A spiked feed roller hangs at each outer side of a harvester head, where it would catch standing trees and throw bark. The guard shields its outward side. Take the rear face of the roller's mounting plate as datum. The plate is 25 mm thick and ends in an arc of 213.9 mm radius over 93 degrees, to which the guard is joined. The roller runs from 35 to 205 mm ahead of the datum. Its spike tips turn on a radius of 206 mm, about an axis 2 mm off the arc's centre. Nothing may stand more than 300 mm from the roller's axis, or the head gets too wide. Knocks from trees are frequent, but no force is given for them. Each head has two, so 140 are made a year.

The arc of the mounting plate and the circle of the spikes leave little choice of curve. The guard follows the plate at 214 mm inside radius, which leaves at least 6 mm to the spike tips. It is 205 mm wide, so it covers the plate's edge and ends level with the roller's outer end.

It is one strip of S355, cut by laser and rolled, then welded along the plate's rim. A pressed shell would need a tool that 140 pieces a year do not repay. The strip is held along one edge only, so I make it 8 mm thick to stand knocks at the free edge; how far it gives is to be tested. Its outside lies 222 mm from the arc's centre, well within the 300 mm allowed.

The part in CadQuery (millimetres):

```python
"""Roller guard."""

import cadquery as cq

GUARD_R = 214
GUARD_T = 8
GUARD_W = 205
GUARD_SPAN = 93

part = (
    cq.Workplane("XZ")
    .moveTo(GUARD_R, 0)
    .rect(GUARD_T, GUARD_W, centered=False)
    .revolve(GUARD_SPAN, (0, 0, 0), (0, 1, 0))
)

result = part
```
